Along each short end of a transfer cart's deck, 2,000 mm wide, runs a steel box rail of 80 x 80 x 8. This part lies under that rail and carries what hangs there. Measured inboard from the deck's edge, the rail's underside reaches from 10 to 90 mm. Strips 90 mm wide under the deck's long sides meet this part at both corners. Cover sheets 3 mm thick hang below it, flush with the deck's edge, their top edges against its underside. Two pairs of upright 25 mm plates also end there, from 3 to 90 mm inboard, at 808 and 888 mm either side of the middle. Each pair brings in a buffer's push of 40 kN, acting 194 mm lower. The cart works indoors, with dripping coolant; 120 are needed a year.

The part has to cover the rail, give the sheets an edge to meet and pass a buffer's push into the rail. A flat bar of S235, 90 x 8, does this with two saw cuts and is welded and painted with the frame. Its width takes in the rail's 80 mm and the 10 mm out to the deck's edge.

The ends are mitred at 45°, 2,000 mm long outside and 1,820 inside, so they match the side strips of equal width.

A push of 40 kN at 194 mm makes 7.8 kN m at each pair of upright plates. They pull and press mainly at their ends, under the rail's side walls. There the 8 mm bar doubles the rail's own 8 mm wall.

The part in FreeCAD (millimetres):

```python
"""End ledge. The origin is the middle of the bar; the deck's edge lies at y = -45, and +y points inboard."""

import FreeCAD as App
import Part
from FreeCAD import Vector

DECK_W = 2000
BAND = 80
BAND_INSET = 10
LEDGE_W, LEDGE_T = BAND + BAND_INSET, 8


def mirrored(half):
    """A closed outline from its right half."""
    return [*half, *[(-x, y) for x, y in reversed(half)]]


length = DECK_W

points = [
    Vector(x, y, -LEDGE_T / 2)
    for x, y in mirrored([(length / 2, -LEDGE_W / 2), (length / 2 - LEDGE_W, LEDGE_W / 2)])
]
outline = Part.Face(Part.makePolygon([*points, points[0]]))

result = outline.extrude(Vector(0, 0, LEDGE_T))
Part.show(result)
```
